- **Task:** pass 10 A between a 4.0 mm pin and the socket round it, with steady pressure through years of hot and cold, -40 to +85 °C.
- **Socket, from its mouth:** a lip of 4.1 bore, 0.6 long; then a recess 4.52 across, from 0.6 to 10.6; then 4.1 again.
- **Pin:** round-nosed with a 0.8 radius. It goes in 7.8 past the mouth and may back off by 0.36.
- **Fitting:** by hand, through the mouth, into the finished socket. It must not come out with the pin.
- **Effort:** each port has to plug in under 50 N, most of it needed by a latch and a seal.
- **Yearly need:** 150,000.

The pressure has to last in the heat, so the band is mill-hardened beryllium copper, which yields at 950 MPa or more. It is slotted and bowed from 0.16 strip in a progressive die, then rolled and tinned.

Ten leaves, each 0.95 wide, run from one collar. Each bows in to a crest and out again, so it bears on the socket at both ends. The crests stand on a 3.54 circle, so the pin lifts each by 0.23. A free beam of about 8 mm span would then press with roughly 1.4 N, but it would also bulge outward by more than the recess allows. The recess's wall stops it, so each leaf presses with roughly 3.7 N, and its crest is stressed to about 940 MPa, only just under the strip's yield. At a friction of 0.35, ten of them cost about 13 N of sliding force, a quarter of the 50.

The crests lie 2.9 mm inside the mouth, and the pin's full diameter passes them by 3.7 mm even when it has backed off. The band is 9.8 long, and the recess's ends hold it both ways. Its seam is open by about 1.6 mm. Squeezing from 4.54 to 4.1 uses up 1.4, so it passes the lip.

The model, in FreeCAD:

```python
"""Louvre band. An open collar of flat facets; from each a leaf bows in to the pin and out again to the socket's wall.

X runs along the socket's axis from the collar's end, which lies 10.5 inside the socket's mouth, towards the mouth.
"""

from math import cos, radians, sin, tan
import FreeCAD as App
import Part
from FreeCAD import Vector

RECESS_D = 4.52
BAND_T = 0.16
BAND_COLLAR = 1.8
LEAVES, LEAF_W, LEAF_R = 10, 0.95, 1
LEAF_RUN, LEAF_TAIL = 5.7, 2.1  # from the collar to the crest, and on to the tip, which lies behind the socket's lip
LEAF_IN, LEAF_OUT = 2.7, 7.4  # slopes to and from the crest, which stands 0.23 into the mating pin
FACET = 32  # from leaf to leaf; the seam that stays open lets the band pass the socket's lip
BAND_GRIP = 0.02  # the collar is bent about 0.15 wider still, and springs against the recess
BAND_R = (RECESS_D + BAND_GRIP) / 2 - LEAF_W / 2 / sin(radians(FACET / 2))  # outside radius between two facets
BAND_FLAT = BAND_R + LEAF_W / 2 / tan(radians(FACET / 2))  # from the axis to a facet's outside
BAND_SLOT_END = BAND_COLLAR - 2 * BAND_T  # the slots run past the leaves' first bend


def across(slope):
    """Unit vector through the leaf's thickness, towards the pin."""
    return Vector(-sin(radians(slope)), 0, cos(radians(slope)))


def along(slope):
    """Unit vector along the leaf, towards its tip."""
    return Vector(cos(radians(slope)), 0, sin(radians(slope)))


def leaf_side(offset):
    """Edges of one side of the leaf and its two end points; offset is from the middle of the thickness."""
    start = Vector(0, -LEAF_W / 2, -BAND_FLAT + BAND_T / 2 + offset)
    end = start + Vector(BAND_COLLAR, 0, 0)
    edges = [Part.LineSegment(start, end).toShape()]
    slope = 0
    for angle, way, run in ((LEAF_IN, 1, LEAF_RUN), (LEAF_IN + LEAF_OUT, -1, LEAF_TAIL)):
        reach = offset - way * (LEAF_R + BAND_T / 2)
        centre = end - across(slope) * reach
        middle = centre + across(slope + way * angle / 2) * reach
        slope += way * angle
        bent = centre + across(slope) * reach
        edges.append(Part.Arc(end, middle, bent).toShape())
        end = bent + along(slope) * run
        edges.append(Part.LineSegment(bent, end).toShape())
    return edges, start, end


outside, outside_start, outside_tip = leaf_side(-BAND_T / 2)
inside, inside_start, inside_tip = leaf_side(BAND_T / 2)
tip = Part.LineSegment(outside_tip, inside_tip).toShape()
root = Part.LineSegment(inside_start, outside_start).toShape()
profile = Part.Wire(outside + [tip] + inside[::-1] + [root])
leaf = Part.Face(profile).extrude(Vector(0, LEAF_W, 0))


def corner_point(radius, angle):
    """Point on the bend between two facets, at the collar's end."""
    return Vector(0, LEAF_W / 2 + radius * sin(radians(angle)), BAND_R - BAND_FLAT - radius * cos(radians(angle)))


outer = [corner_point(BAND_R, angle) for angle in (0, FACET / 2, FACET)]
inner = [corner_point(BAND_R - BAND_T, angle) for angle in (FACET, FACET / 2, 0)]
profile = Part.Wire([
    Part.Arc(*outer).toShape(),
    Part.LineSegment(outer[-1], inner[0]).toShape(),
    Part.Arc(*inner).toShape(),
    Part.LineSegment(inner[-1], outer[0]).toShape(),
])
corner = Part.Face(profile).extrude(Vector(BAND_SLOT_END, 0, 0))

turns = [(k - LEAVES // 2) * FACET for k in range(LEAVES)]
parts = [leaf.rotated(Vector(0, 0, 0), Vector(1, 0, 0), turn) for turn in turns]
parts += [corner.rotated(Vector(0, 0, 0), Vector(1, 0, 0), turn) for turn in turns[:-1]]
band = parts[0].multiFuse(parts[1:]).removeSplitter()

result = band
Part.show(result)
```
